The torch of a welding robot bolts to this rotating piece, and its cable passes through the middle. Depths are measured back from the tool face.

- Tool side: face 66 mm across, bore 45 H7, six M4 threads on a 56 mm circle with the first at 0°, entered 6 mm by the screws, and a 6 H7 pin hole on the same circle at 90°.
- A lip seal for a 66 mm shaft, at 10 to 15 mm.
- A crossed roller bearing, 60 × 76 × 8 mm, at 24 to 32 mm.
- Behind it a hollow gear, which fills the last 3 mm of the bearing's bore. Its front face, at 29 mm, has five M3 threads on a 54 mm circle at 30, 150, 210, 270 and 330°. Its own shoulder backs the bearing.
- Loads: 20 N·m turning, 50 N·m tilting.
- Spatter outside, grease inside.
- 1,200 a year.

The piece is a thick ring, so it is turned from tube. 42CrMo4 is strong enough for the small threads that carry the torch, and it can be ground for the seal and the bearing.

The 66 mm outside runs from the tool face to 24 mm, where its shoulder meets the bearing. The seal runs on this same ground land. Behind it a 60 mm journal enters the bearing and stops at 28.8 mm, 0.2 mm short of the gear. The screws therefore clamp the bearing's inner ring between the two shoulders and leave no play.

The five M3 screws go in from the front, between the M4 threads, with their heads sunk 12 mm so the face stays flat. They leave out 90°, where the pin is, so their common centre lies 5.4 mm off the axis and the two screws next to the gap see the most from tilting. Each is 23.4 and 18.9 mm from that centre, across and along the gap's direction, and the squares of all five distances add up to 2,187 and 1,312 mm². The worst load is therefore about 50,000 × √((23.4 / 2,187)² + (18.9 / 1,312)²) = 900 N.

The M4 threads are 8 mm deep. A fine groove on the face marks the zero position.

The part in build123d (millimetres):

```python
"""Tool flange. The tool face is at z = 100 and looks along +Z; the brief's depths run down from it."""

import math
from typing import NamedTuple
from build123d import *

FLANGE_X = 100
DRAFT = 1.5
LEAD = 0.5
PRESS = 0.015
NIP = 0.2
GROOVE_DEPTH = 1.6
GLAND_W = 3
PITCH = {3: 0.5, 4: 0.7, 5: 0.8, 6: 1, 8: 1.25, 10: 1.5, 12: 1.75, 16: 2}  # ISO 261
CLEAR = {3: 3.4, 4: 4.5, 5: 5.5, 6: 6.6, 8: 9, 10: 11, 16: 18}  # ISO 273
SINK = {3: 6, 4: 8, 5: 10, 6: 11, 8: 14, 10: 18, 16: 26}
ROLLER_BORE = 60
ROLLER_W = 8
J6_BEARING_X = 68
J6_GEAR_PCD = 54
J6_MARK_ANGLE = 45
FLANGE_D, FLANGE_BORE, FLANGE_PCD, FLANGE_PIN = 66, 45, 56, 6
EX, EY, EZ = Vector(1, 0, 0), Vector(0, 1, 0), Vector(0, 0, 1)


def polar(r, angle):
    return r * math.cos(math.radians(angle)), r * math.sin(math.radians(angle))


def facing(at, way, toward=None):
    """The plane through a point that looks along way; its x runs toward the given direction, or along the first free axis."""
    way = Vector(way).normalized()
    toward = Vector(toward) if toward is not None else EY if abs(way.X) > 0.7 else EX
    return Plane(origin=at, x_dir=toward - way * toward.dot(way), z_dir=way)


def ring(at, way, pcd, angles, start=0):
    """Points on a bolt circle: a count of even ones, or a list of angles."""
    angles = [360 * k / angles for k in range(angles)] if isinstance(angles, int) else angles
    return [facing(at, way).from_local_coords((*polar(pcd / 2, start + a), 0)) for a in angles]


def oblong(u0, u1, v0, v1, r):
    return [(u0, v0, r), (u1, v0, r), (u1, v1, r), (u0, v1, r)]


def corner_arcs(corners):
    """For each corner (u, v, radius) of an outline: where its arc starts, passes and ends, and its centre."""
    arcs = []
    for before, here, after in zip(corners[-1:] + corners[:-1], corners, corners[1:] + corners[:1]):
        p, r = Vector(*here[:2]), here[2] if len(here) > 2 else 0
        a, b = (Vector(*before[:2]) - p).normalized(), (Vector(*after[:2]) - p).normalized()
        if not r:
            arcs.append((p, p, p, None))
            continue
        half, inward = math.acos(a.dot(b)) / 2, (a + b).normalized()
        centre = p + inward * (r / math.sin(half))
        arcs.append((p + a * (r / math.tan(half)), centre - inward * r, p + b * (r / math.tan(half)), centre))
    return arcs


def outline(corners):
    arcs = corner_arcs(corners)
    with BuildSketch() as sketch:
        with BuildLine():
            for (start, middle, end, centre), following in zip(arcs, arcs[1:] + arcs[:1]):
                if centre is not None:
                    ThreePointArc(start, middle, end)
                if (following[0] - end).length > 1e-6:
                    Line(end, following[0])
        make_face()
    return sketch.face()


def slab(axis, corners, start, end, edge=0, draft=DRAFT):
    """An outline in the other two coordinates, drawn along an axis from start to end with draft, its far edge rounded."""
    plane = {"x": Plane.YZ.offset(start), "y": Plane.XZ.offset(-start), "z": Plane.XY.offset(start)}[axis]
    with BuildPart() as part:
        extrude(outline(corners), abs(end - start), taper=draft)
        if edge:
            fillet(part.faces().sort_by(Axis.Z)[-1].edges(), edge)
    solid = part.solid()
    return plane * (solid if (end > start) != (axis == "y") else solid.mirror(Plane.XY))


def revolved(profile, at=(0, 0, 0), way=EZ, toward=None):
    """A profile of (radius, height, corner radius) turned about an axis."""
    with BuildPart() as part:
        revolve(Plane.XZ * outline(profile), Axis.Z)
    return facing(at, way, toward) * part.solid()


def rod(d, start, end, at=(0, 0, 0), way=EZ, bore=0):
    return revolved([(bore / 2, start), (d / 2, start), (d / 2, end), (bore / 2, end)], at, way)


def chain(start, *steps):
    """Steps (diameter, end) laid end to end."""
    ends = [start, *(end for _, end in steps)]
    return [(d, a, b) for (d, b), a in zip(steps, ends)]


def stepped(outside, inside=(), edge=LEAD):
    """The profile of a turned piece from its steps (diameter, from, to), with a lead-in on every edge that stands out."""
    points = [(d / 2, z) for d, a, b in outside for z in (a, b)]
    points += [(d / 2, z) for d, a, b in inside[::-1] for z in (b, a)] or [(0, outside[-1][2]), (0, outside[0][1])]
    profile = []
    for before, here, after in zip(points[-1:] + points[:-1], points, points[1:] + points[:1]):
        a, b = Vector(*here) - Vector(*before), Vector(*after) - Vector(*here)
        if here[0] and a.cross(b).Z > 0 and min(a.length, b.length) > 2 * edge:
            profile += [tuple(Vector(*here) + way.normalized() * edge)[:2] for way in (-a, b)]
        else:
            profile.append(here)
    return profile


class Flat(NamedTuple):
    """A milled face or pocket floor through a point; corners lie in facing(at, way). An open one has no walls."""

    name: str
    way: Vector
    at: tuple
    corners: list
    above: float = 8
    open: bool = True


class Bore(NamedTuple):
    """Flat-bottomed round seats, cleared from above the face to their depth below it. A fit is fine-bored and has a lead-in."""

    name: str
    way: Vector
    points: list
    d: float
    depth: float
    above: float = 0
    fit: bool = False


class LeadIn(NamedTuple):
    """The chamfer on the far mouth of a seat that is bored through from the other side."""

    name: str
    way: Vector
    points: list
    d: float
    depth: float = 6


class Spigot(NamedTuple):
    """A round pilot that is left standing on a face, which is milled out to the diameter round."""

    name: str
    way: Vector
    at: tuple
    d: float
    height: float
    round: float


class Groove(NamedTuple):
    """The groove in a face for an O-ring of bore d."""

    name: str
    way: Vector
    points: list
    d: float


class BackFace(NamedTuple):
    """A round seat on the far side of a wall, cut by a disc that goes in through the hole in its middle."""

    name: str
    way: Vector
    at: tuple
    d: float
    hole: float
    width: float = 6


class Mark(NamedTuple):
    """A V groove of 90 degrees from one point of a face to another."""

    name: str
    way: Vector
    at: tuple
    to: tuple
    depth: float = 0.4


class Holes(NamedTuple):
    """Drilled ("clear"), tapped ("tap") or reamed ("ream") holes."""

    name: str
    way: Vector
    points: list
    d: float
    depth: float
    kind: str = "tap"
    through: bool = False
    fine: float = 0

    @property
    def pitch(self):
        return self.fine or PITCH[self.d]

    @property
    def drill(self):
        if self.kind == "ream":
            return round(self.d - (0.2 if self.d <= 13 else 0.5), 1)
        return round(self.d - self.pitch + 0.01 if self.kind == "tap" else self.d, 1)

    @property
    def drilled(self):
        return self.depth + (3 * self.pitch if self.kind == "tap" else 1.5)

    def moved(self, by):
        return [Vector(p) + self.way * by for p in self.points]


def clearance(name, way, points, size, depth, sunk=0, above=0):
    """Through holes for screws of a size, with their counterbores or spot faces."""
    holes = [Holes(name, way, points, CLEAR[size], depth, "clear", True)]
    return [Bore(name + " seats", way, points, SINK[size], sunk, above)] * bool(sunk or above) + holes


def cutters(cut):
    """What a feature takes away."""
    if isinstance(cut, Flat):
        return [facing(cut.at, cut.way) * slab("z", cut.corners, 0, cut.above, draft=0)]
    if isinstance(cut, Mark):
        run, vee = Vector(cut.to) - Vector(cut.at), [(0, -cut.depth), (2 * cut.depth, cut.depth), (-2 * cut.depth, cut.depth)]
        return [facing(cut.at, cut.way, run) * slab("x", vee, 0, run.length, draft=0)]
    r = cut.d / 2
    if isinstance(cut, BackFace):
        return [rod(cut.d, -cut.width, 0, cut.at, cut.way)]
    if isinstance(cut, Spigot):
        top = cut.height + 8
        profile = [(0, cut.height), (r - LEAD, cut.height), (r, cut.height - LEAD), (r, 0), (cut.round / 2, 0), (cut.round / 2, top), (0, top)]
        return [revolved(profile, cut.at, cut.way)]
    if isinstance(cut, LeadIn):
        profile = [(0, -2 * LEAD), (r - LEAD, -2 * LEAD), (r + LEAD, 0), (0, 0)]
    elif isinstance(cut, Groove):
        profile = oblong(r, r + GLAND_W, -GROOVE_DEPTH, 0, 0)
    elif isinstance(cut, Bore):
        mouth = [(r, -LEAD), (r + LEAD, 0)] if cut.fit else [(r, cut.above)]
        profile = [(0, -cut.depth), (r, -cut.depth), *mouth, (0, mouth[-1][1])]
    elif cut.through:
        profile = [(0, -cut.depth - 1), (r, -cut.depth - 1), (r, 1), (0, 1)]
    else:
        core = cut.drill / 2
        point = core / math.tan(math.radians(59))
        profile = [(0, -cut.drilled - point), (core, -cut.drilled), *[(core, -cut.depth), (r, -cut.depth)] * (core < r), (r, 1), (0, 1)]
    tool = revolved(profile)
    return [facing(p, cut.way) * tool for p in cut.points]


def machine(cuts):
    """Takes each feature off the part that is being built."""
    for cut in cuts:
        add(cutters(cut), mode=Mode.SUBTRACT)


def j6_mark(way, z, inner, outer):
    return Mark("J6 zero mark", way, *((*polar(d / 2, J6_MARK_ANGLE), z) for d in (inner, outer + 1)))


J6_SPLIT = J6_BEARING_X + 3
J6_GEAR_BOLTS = Holes("flange bolts", EZ, ring((0, 0, J6_SPLIT), EZ, J6_GEAR_PCD, (30, 150, 210, 270, 330)), 3, 9)
TOOL_FLANGE = (
    chain(J6_SPLIT + NIP, (ROLLER_BORE + PRESS, J6_BEARING_X + ROLLER_W), (FLANGE_D, FLANGE_X)),
    chain(J6_SPLIT + NIP, (FLANGE_BORE, FLANGE_X)),
)
TOOL_BOLTS = Holes("tool bolts", EZ, ring((0, 0, FLANGE_X), EZ, FLANGE_PCD, 6), 4, 8)
TOOL_PIN = Holes("tool pin", EZ, ring((0, 0, FLANGE_X), EZ, FLANGE_PCD, [90]), FLANGE_PIN, 8, "ream")
TOOL_FLANGE_CUTS = [
    TOOL_BOLTS,
    TOOL_PIN,
    *clearance("gear bolts", EZ, J6_GEAR_BOLTS.moved(FLANGE_X - J6_SPLIT), 3, FLANGE_X - J6_SPLIT, 12),
    j6_mark(EZ, FLANGE_X, FLANGE_PCD, FLANGE_D),
]


def turned(steps, edge=LEAD):
    return revolved(stepped(*steps, edge))


with BuildPart() as part:
    add(turned(TOOL_FLANGE))
    machine(TOOL_FLANGE_CUTS)

result = part.part
```
